A drone's compass and satellite receiver sit in a round housing on a thin mast, away from the power leads. I need the mast itself.

Measure up from the floor of the foot's bore. The bore is 4.1 mm wide and 18 mm deep. An M3 set screw comes in from the nose side, 11 mm up, and its tip stops 1.5 mm from the axis. The housing's socket begins 46 mm up and ends at 54 mm. It is 4.2 mm round, with a flat 1.55 mm from the axis, also on the nose side. The mast is bonded into both the foot and the housing.

The housing weighs up to 50 g, with its centre about 60 mm up; allow 3 g sideways. The compass must always point the same way as the foot, and the mast must not be magnetic. 50 a year.

The mast has to be non-magnetic, thin, and sure of its angle. A 4 mm phenolic laminate rod, sawn to 54 mm, fills both sockets to the bottom.

Sideways, the housing pulls with 0.05 × 9.81 × 3 = 1.5 N. At the mouth of the foot that is 1.5 × 42 = 63 N mm, or 10 MPa on a 4 mm rod. The full round section is there, because neither flat reaches the mouth.

The heading comes from two flats, each 1.5 mm from the axis. The lower one runs from 7.5 to 14.5 mm, centred on the set screw, so the screw bears on a face and cannot let the rod turn. The upper one runs from 45 mm to the end and fits the housing's flat. The play in that socket would let a loose housing turn about 7° either way, so press flat against flat until the bond has set. Both are milled in one set-up and lie in one plane. An angle between them would go straight into the compass reading.

The part in CadQuery (millimetres):

```python
"""Mast. Its two flats lie in one plane: the lower takes the set screw, the upper the puck."""

import cadquery as cq

MAST_SEAT_Z = 294
FOOT_H = 42
FOOT_BORE_DEPTH = 18
FOOT_SET_Z = 35
MAST_D = 4
MAST_FLAT = 1.5
MAST_Z = MAST_SEAT_Z + FOOT_H - FOOT_BORE_DEPTH
PUCK_Z = 372
PUCK_BOSS = 8
MAST_LENGTH = PUCK_Z - MAST_Z
MAST_FLATS = ((FOOT_SET_Z + FOOT_BORE_DEPTH - FOOT_H - 3.5, 7), (MAST_LENGTH - PUCK_BOSS - 1, PUCK_BOSS + 1))  # start, length

mast = cq.Workplane("XY").circle(MAST_D / 2).extrude(MAST_LENGTH)
for start, length in MAST_FLATS:
    mast = mast.cut(
        cq.Workplane("XY")
        .box(MAST_D, MAST_D, length, centered=(False, True, False))
        .translate((MAST_FLAT, 0, start))
    )

result = mast
```
